Divers and lines come near the stern, so the propeller's duct needs a guard over its outlet.

The duct's bore is 520 mm. Its aft rim runs from 260 to 283 mm radius and has eight M5 threads on a 269 mm radius, evenly spaced, the first 22.5° from the vertical. A ball of 55 mm must not pass the guard, yet at least 60% of the bore must stay open, because whatever blocks the wash costs thrust. The wash presses aft on the guard with about 200 N. It comes off whenever a rope has to be cleared from the blades. Sea water; the duct is painted steel. Two a year.

Welded rods would mean dozens of joints to grind and paint. I cut the whole guard from one 4.76 mm S355 plate, the duct's own metal.

Square holes of 48 mm on a 56 mm pitch stop the 55 mm ball and leave 8 mm bars. Inside the mesh 48² / 56² = 73% is open, and about 72% of the whole bore, since scraps of holes too small to matter are left solid at the edge.

With some sixteen long bars sharing 200 N, each carries 12.5 N over 520 mm. That is 0.8 N m, or about 27 MPa in an 8 × 4.76 mm bar.

The rim is 560 mm across, 3 mm inside the duct's edge, so ropes slide past it. Eight 5.5 mm holes take the M5 screws.

CAD program (FreeCAD, mm):

```python
"""Grille."""

from math import cos, radians, sin
import FreeCAD as App
import Part
from FreeCAD import Vector

DECK = 4.76
CLEAR = {3: 3.4, 4: 4.5, 5: 5.5, 6: 6.6, 8: 9, 10: 11, 12: 13.5, 16: 17.5}
DUCT_IN = 260
DUCT_AFT_R = 283
GRILLE_PITCH, GRILLE_BAR, GRILLE_SCREW_R = 56, 8, 269


def polar(r, angle):
    return r * cos(radians(angle)), r * sin(radians(angle))


def circle_of(r, count, start=0):
    return [polar(r, start + 360 * k / count) for k in range(count)]


def holes(d, *points):
    return [Part.makeCylinder(d / 2, DECK, Vector(x, y, 0)) for x, y in points]


GRILLE_SCREWS = circle_of(GRILLE_SCREW_R, 8, 22.5)

count = round(2 * DUCT_IN / GRILLE_PITCH)
opening = GRILLE_PITCH - GRILLE_BAR
corners = [(k - (count - 1) / 2) * GRILLE_PITCH - opening / 2 for k in range(count)]
squares = [Part.makeBox(opening, opening, DECK, Vector(x, y, 0)) for x in corners for y in corners]
mesh = Part.makeCompound(squares).common(Part.makeCylinder(DUCT_IN, DECK))

grille = Part.makeCylinder(DUCT_AFT_R - 3, DECK)
grille = grille.cut([s for s in mesh.Solids if s.Volume > 400 * DECK])
grille = grille.cut(holes(CLEAR[5], *GRILLE_SCREWS))

result = grille
Part.show(result)
```
